A hexagonal rod slides out of a servo actuator. This bush guides it and stops it turning. Datum: the bush's rear face.

- Rod: 38.04 mm across flats with its hard chrome, 42.6 mm over rounded corners, 583 mm/s at most.
- Pocket: hexagon 48 mm across flats, corners R5, 24.5 mm deep, in aluminium. The bush is changed by hand.
- Torque from the rod: 8.5 N·m continuous, 25 N·m peak, in both directions.
- Side load at the rod's tip: up to 117 N, 3% of the rated thrust. At mid-stroke the tip is 156 mm ahead of the bush's middle, and the nut, the rod's other support, is 156 mm behind it. At full stroke these are 233 and 79 mm.
- Two fine grease holes, in the rod's top and bottom flats, stop 12.25 mm from the datum at full stroke. Their grease must reach all six flats.
- Sealed from water by a wiper in front.
- Make 600 a year, and spares.

Torque presses the rod on one half of each flat. With 9.5 × 21.4 mm of contact and a 6.3 mm lever, 8.5 N·m gives a mean of 1.1 MPa, and 25 N·m gives 3.2 MPa. At mid-stroke the side load puts 2 × 117 = 234 N on the bush, which adds 0.6 MPa on one flat of 19 × 21.4 mm. At full stroke it puts 3.93 × 117 = 460 N there, which adds 1.1 MPa. At 583 mm/s the continuous torque alone gives 0.64 MPa·m/s, and with the side load 1.0 MPa·m/s at mid-stroke and up to 1.3 MPa·m/s near full stroke, which calls for a greased bearing material.

The bush is cast tin bronze, greased. Handbooks allow it about 1.75 MPa·m/s in continuous running, a third more than the 1.3 near full stroke. It runs well on hard chrome and is milled without a mould. Phenolic laminate doesn't score the chrome and is milled from plate without a mould too, but is allowed only about 0.53 MPa·m/s: the load is nearly twice that at mid-stroke, and 2.5 times that near full stroke.

Inside and outside are cut in one set-up, so the flats stay parallel. The bore is 38.15 mm, which leaves 0.11 mm of play. Its R2.6 corners clear the rod's corners by 0.3 mm, so only flats carry load. The outside is 47.95 mm, loose enough to push in by hand, and the wall is 4.9 mm.

A groove 2.5 mm wide and 1 mm deep runs round the middle of the bore. It meets the grease holes at full stroke and leads grease to every flat.

The model, in CadQuery:

```python
"""Liner. Guides the thrust tube and takes the screw's torque from its flats, in grease: 1.1 MPa at the rated torque.

z = 0 is the front face; the brief's datum, the rear face, is at z = 24.5.
Material: cast tin bronze.
"""

import math

import cadquery as cq

PILOT_PROUD = 2
CARTRIDGE_SEAT = 29
CARTRIDGE_L = PILOT_PROUD + CARTRIDGE_SEAT
CARTRIDGE_LIP = 2.5
LINER_AF = 48
LINER_R = 5
WIPER_T = 4.5
WIPER_SQUEEZE = 0.5
LINER_Z = CARTRIDGE_LIP + WIPER_T - WIPER_SQUEEZE
LINER_L = CARTRIDGE_L - LINER_Z
LINER_PLAY, LINER_SEAT_PLAY, LINER_BORE_R = 0.15, 0.05, 2.6  # across the flats; the tube's plating takes 0.04 of the first
LINER_GROOVE_W, LINER_GROOVE_DEEP, LINER_GROOVE_R = 2.5, 1, 6  # leads grease round all six flats
TUBE_AF = 38


def hexagon(across_flats, radius, length, z=0):
    """A hexagon with round corners and a flat on top."""
    return (
        cq.Workplane("XY", origin=(0, 0, z))
        .polygon(6, across_flats / math.cos(math.radians(30)))
        .extrude(length)
        .edges("|Z")
        .fillet(radius)
    )


LINER_BORE_AF, LINER_EDGE = TUBE_AF + LINER_PLAY, 0.3

liner = (
    hexagon(LINER_AF - LINER_SEAT_PLAY, LINER_R, LINER_L)
    .cut(hexagon(LINER_BORE_AF, LINER_BORE_R, LINER_L))
    .faces("<Z or >Z")
    .edges()
    .chamfer(LINER_EDGE)
    .cut(hexagon(LINER_BORE_AF + 2 * LINER_GROOVE_DEEP, LINER_GROOVE_R, LINER_GROOVE_W, (LINER_L - LINER_GROOVE_W) / 2))
)

result = liner
```
